- **Job:** joins the ends of a rotor's 16 cage bars electrically, one ring at each end of the core.
- **Bars:** copper, 2.8 mm diameter, evenly spaced on a 25.2 mm circle about the axis. They stand 6.5 mm out of the core's end face, and the ring lies against that face.
- **Joint:** it must conduct well and hold in a hot rotor at full speed.
- **Inside:** a 20 mm shaft collar passes through without touching.
- **Outside:** the finished rotor is slid through a stator bore of 30 mm.
- **Current:** two-pole field, so the ring carries 1 / (2 sin 11.25°) = 2.6 times a bar's current.
- **Speed:** 24,000 rpm. The rotor is balanced by milling metal off the rings.
- **Quantity:** 6,000 a year.

With 2.6 times a bar's current, the ring needs at least 2.6 times its 6.2 mm² section to run no hotter. Between 20.6 and 29.2 mm diameter and 6 mm long, it has 25.8 mm², or 4.2 times. The surplus leaves metal to mill away for balance.

The diameters clear the collar by 0.3 mm and the stator bore by 0.4 mm a side. Copper conducts well, and silver braze joins it to the bars.

Holes of 2.85 mm leave 0.05 mm of play for the braze to creep into, and the bars stand 0.5 mm proud of the ring.

Spinning pulls the ring apart with about 230 N. Through a hole only 8.7 mm² remains, so even if the braze carried nothing the stress is 26 MPa, bearable for soft copper.

The ring is turned and parted from tube, which wastes little metal, and drilled in a jig.

The model, in build123d:

```python
"""Cage ring."""

from math import cos, dist, radians, sin
from build123d import *

BARS = 16
BAR_CIRCLE = 25.2
BAR_HOLE = 2.85
END_RING_D, END_RING_BORE, END_RING_L = 29.2, 20.6, 6


def circle(diameter, angles):
    """Points on a circle about the axis."""
    return [(diameter / 2 * cos(radians(a)), diameter / 2 * sin(radians(a))) for a in angles]


BAR_HOLES = circle(BAR_CIRCLE, [k * 360 / BARS for k in range(BARS)])


def chamfered(outline):
    """A closed outline as (radius, z) points, with its chamfers cut."""
    corners = [(p[0] / 2, p[1]) for p in outline]
    points = []
    for k, (corner, given) in enumerate(zip(corners, outline)):
        if len(given) == 2:
            points.append(corner)
            continue
        for other in (corners[k - 1], corners[(k + 1) % len(corners)]):
            points.append(tuple(a + (b - a) * given[2] / dist(corner, other) for a, b in zip(corner, other)))
    return points


def section(outside, bore=None):
    """Half section of a turned piece, solid if it has no bore."""
    bore = bore or [(0, outside[0][1]), (0, outside[-1][1])]
    with BuildSketch(Plane.XZ) as half:
        Polygon(*chamfered(bore + outside[::-1]), align=None)
    return half.sketch


def tube(outside, inside, start, end):
    """Half section of a plain ring."""
    return section([(outside, start), (outside, end)], [(inside, start), (inside, end)])


with BuildPart() as ring:
    revolve(tube(END_RING_D, END_RING_BORE, 0, END_RING_L), Axis.Z)
    with Locations(*BAR_HOLES):
        Hole(BAR_HOLE / 2)

result = ring.part
```
